Needed: 100,000 a year, two per robot, the same piece on left and right.

The part closes the gear case of a swinging wheel arm and carries the outer ends of its shafts.

Datum: axle centre, and the inboard face of the case's floor; heights are outboard from it.
- Case rim at 8 mm: a band of 14.4 mm radius round axle and pivot, which are 58.8 mm apart.
- Screws, 2.2 mm: 38 mm toward the pivot, ±15.6 mm aside; and 15.6 mm the other way.
- Gears of 11.3 mm radius at 0, 14.7, 29.4 and 44.1 mm from the axle. Their tops: 22.9, 23.1, 16.0 and 11.4 mm. The last three narrow to 4.8 mm radius above 15.8, 11.2 and 6.6 mm. The first has a recess round the bush, 15.3 mm across, above 20.4 mm.
- Pins, 2 mm, in the last three; tips at 24.9, 22 and 14.8 mm.
- Axle 5 mm, bush 8 × 4 mm from 21 to 25 mm.
- Motor pinion on the pivot, top at 6.8 mm; it must not creep off.
- Pivot plate from 16 to 18 mm, with a half-round seat for a 9 mm journal.
- Room over the axle: 26.5 mm.
- Outer bush load: up to 60 N at peak wheel torque.

The gears climb toward the axle while the pivot plate sits low over the other end. The cover therefore has two roofs: 14.2 mm high near the pivot and 25.8 mm over the last wheels. A single high roof would run into the plate.

It is moulded in 30% glass-filled nylon, which keeps the shafts parallel, with 2 mm walls; beside the three screws, the grooves for head and driver leave 1.1 mm. A hollow 9 mm journal stands on the low roof. Its shoulder, at 15.7 mm, leaves 0.3 mm to the plate.

The axle's bush sits in a ring inside the high roof, and a lip outside it keeps the bush in. Blind sockets of 2.2 mm steady the pins' tips. The bosses round them end 0.2 mm above the gears and limit their end play. Over the motor, a 3.4 mm post stops 0.5 mm from the pinion, so it cannot leave the shaft.

Everything is symmetrical about the line from axle to pivot, so one mould serves both sides.

The model, in FreeCAD:

```python
"""Arm cover."""

import FreeCAD as App
import Part
from FreeCAD import Vector
from math import acos, atan2, cos, hypot, pi, radians, sin, tan

WALL = 2
DRAFT, BORE_DRAFT = 0.7, 0.55
BLEND = WALL / 2
LEAD_IN = 0.3
BIG, SMALL, TINY = 2.9, 2.2, 2                 # thread-forming screws for plastics
BOSS = {BIG: 6.2, SMALL: 4.8, TINY: 4.8}
CLEAR = {BIG: 3.2, SMALL: 2.5}
MODULE = 0.7
PINION = 11
CLUSTER = 31
FACE, LEVEL, END_PLAY = 4, 4.6, 0.2            # face width, and the step from one mesh to the next
LAST_FACE = 6.5                                # of a wheel's last stage: 30 MPa at the root when its tyre slips
CLUSTER_H, LONG_CLUSTER_H = (LEVEL + face + END_PLAY for face in (FACE, LAST_FACE))
MESH = MODULE * (PINION + CLUSTER) / 2
FIRST_Z = 2.6                                  # from a motor's face to the first wheel
KEEPER_Z, KEEPER_D = FIRST_Z + FACE + 0.7, 3.4  # a post before each pinion keeps it on the shaft's flat
PIN_D, PIN_SEAT, PIN_FLOOR, CASE_R = 2, 3, 0.8, 14.4
ARM = 4 * MESH
ARM_X = 129
ARM_RIM, ARM_LOW, ARM_HIGH, OUTER_BUSH_Z = 8, 14.2, 25.8, 21
ARM_SCREWS = [(38, 15.6), (38, -15.6), (-15.6, 0)]
AXLE_D = 5
BUSH_D = 8
BUSH_L = 4
TRUNNION_D = 9
SADDLE_X = 147


def disc(d, at, start, end, taper=DRAFT):
    """An upright round prism from start to end. It narrows toward the end."""
    height = abs(end - start)
    base, way = Vector(at[0], at[1], start), Vector(0, 0, 1 if end > start else -1)
    if taper:
        return Part.makeCone(d / 2, d / 2 - height * tan(radians(taper)), height, base, way)
    return Part.makeCylinder(d / 2, height, base, way)


def band(z, *circles):
    """The outline of a taut band round circles (u, v, r), given anticlockwise."""
    following = circles[1:] + circles[:1]
    outs = [atan2(v1 - v0, u1 - u0) - acos((r0 - r1) / hypot(u1 - u0, v1 - v0))
            for (u0, v0, r0), (u1, v1, r1) in zip(circles, following)]

    def point(circle, angle):
        u, v, r = circle
        return Vector(u + r * cos(angle), v + r * sin(angle), z)

    edges = []
    for c0, c1, out, turn in zip(circles, following, outs, outs[1:] + outs[:1]):
        half = (turn - out) % (2 * pi) / 2
        edges.append(Part.LineSegment(point(c0, out), point(c1, out)).toShape())
        edges.append(Part.Arc(point(c1, out), point(c1, out + half), point(c1, turn)).toShape())
    return Part.Wire(edges)


def prism(plan, less, start, end):
    """The plan, drafted from start up to end. It narrows toward the end."""
    inset = (end - start) * tan(radians(DRAFT))
    return Part.makeLoft([plan(start, less), plan(end, less + inset)], True, True)


def crowned(plan, less, start, end, r):
    """A drafted prism along z, with the edges of its far end rounded."""
    solid = prism(plan, less, start, end)
    return solid.makeFillet(r, [e for e in solid.Edges if e.CenterOfMass.z > end - 0.01])


def lead_in(d, mouth, at):
    """A chamfer at the mouth of a bore that runs up from there."""
    return Part.makeCone(d / 2 + LEAD_IN, d / 2 - 0.5, 0.5 + LEAD_IN, Vector(at[0], at[1], mouth))


def pin_seat(at, top, outside, deep=PIN_SEAT):
    """(u, v, top, foot) of the seat of a gear's pin."""
    return *at, top, max(top - deep, outside + PIN_FLOOR)


def pin_socket(part, at, mouth, tip, face):
    """A cover's blind socket for the tip of a pin; it stands out of the cover's face if it must."""
    if tip + 0.1 + PIN_FLOOR > face + 0.15:
        part = part.fuse(disc(5, at, face, tip + 0.1 + PIN_FLOOR, 0)).removeSplitter()
    part = part.cut(disc(PIN_D + 0.2, at, mouth, tip + 0.1, BORE_DRAFT))
    return part.cut(lead_in(PIN_D + 0.2, mouth, at))


ARM_SHAFTS = [(k * MESH, 0) for k in (4, 3, 2, 1, 0)]
ARM_LEVELS = [FIRST_Z + k * LEVEL for k in range(4)]
ARM_PINS, ARM_PIN_SEATS = [14, 18, 18], [PIN_SEAT, PIN_SEAT, 4.7]


def arm_plan(z, less=0):
    return band(z, (0, 0, CASE_R - less), (ARM, 0, CASE_R - less))


ARM_SEATS = [pin_seat(at, z - END_PLAY, 0, deep) for at, z, deep in zip(ARM_SHAFTS[1:4], ARM_LEVELS, ARM_PIN_SEATS)]


def crown(z, less=0):
    """The high part of an arm's cover, over the last two wheels."""
    return band(z, (0, 0, CASE_R - less), (MESH, 0, CASE_R - less), (2 * MESH, 0, 8 - less), (MESH, 0, CASE_R - less))


shoulder = SADDLE_X - WALL - 0.3 - ARM_X
arm_end = (ARM, 0)

# the low part starts inside the crown, which forms the whole of the other end
low_side = Part.makeBox(100, 100, 50, Vector(MESH / 2, -50, 0))
low = prism(arm_plan, 0, ARM_RIM, ARM_LOW).common(low_side)
low_room = crowned(arm_plan, WALL, ARM_RIM, ARM_LOW - WALL, BLEND).common(low_side)

part = prism(crown, 0, ARM_RIM, ARM_HIGH).fuse(low).removeSplitter()
for at in ARM_SCREWS:
    part = part.fuse(disc(BOSS[SMALL] + 1.6, at, ARM_RIM, ARM_RIM + 1.8, 0))
part = part.removeSplitter()
for at in ARM_SCREWS:
    part = part.cut(disc(4.7, at, ARM_HIGH, ARM_RIM + 1.8))
part = part.cut(low_room)
part = part.cut(crowned(crown, WALL, ARM_RIM, ARM_HIGH - WALL, BLEND)).removeSplitter()
for at in ARM_SCREWS:
    part = part.cut(disc(CLEAR[SMALL], at, ARM_RIM, ARM_RIM + 1.8, 0))

part = part.fuse(disc(TRUNNION_D + 3, arm_end, ARM_LOW, shoulder)).removeSplitter()
part = part.fuse(disc(TRUNNION_D, arm_end, shoulder, shoulder + 3, BORE_DRAFT)).removeSplitter()
part = part.cut(disc(TRUNNION_D - 3.6, arm_end, shoulder + 3, ARM_LOW))

part = part.fuse(disc(BUSH_D + 3.6, (0, 0), ARM_HIGH - WALL, OUTER_BUSH_Z, 0)).removeSplitter()
part = part.cut(disc(BUSH_D, (0, 0), OUTER_BUSH_Z, OUTER_BUSH_Z + BUSH_L, BORE_DRAFT))
part = part.cut(disc(AXLE_D + 1, (0, 0), OUTER_BUSH_Z, ARM_HIGH, 0))    # its lip keeps the bush in

part = part.fuse(disc(KEEPER_D, arm_end, ARM_LOW - WALL, KEEPER_Z)).removeSplitter()
for (u, v, top, foot), gear, length, roof in zip(ARM_SEATS, (CLUSTER_H, CLUSTER_H, LONG_CLUSTER_H), ARM_PINS, (ARM_LOW, ARM_HIGH, ARM_HIGH)):
    mouth = top + gear + 2 * END_PLAY
    part = part.fuse(disc(5, (u, v), roof - WALL, mouth)).removeSplitter()
    part = pin_socket(part, (u, v), mouth, foot + length, roof)

result = part.removeSplitter()
Part.show(result)
```
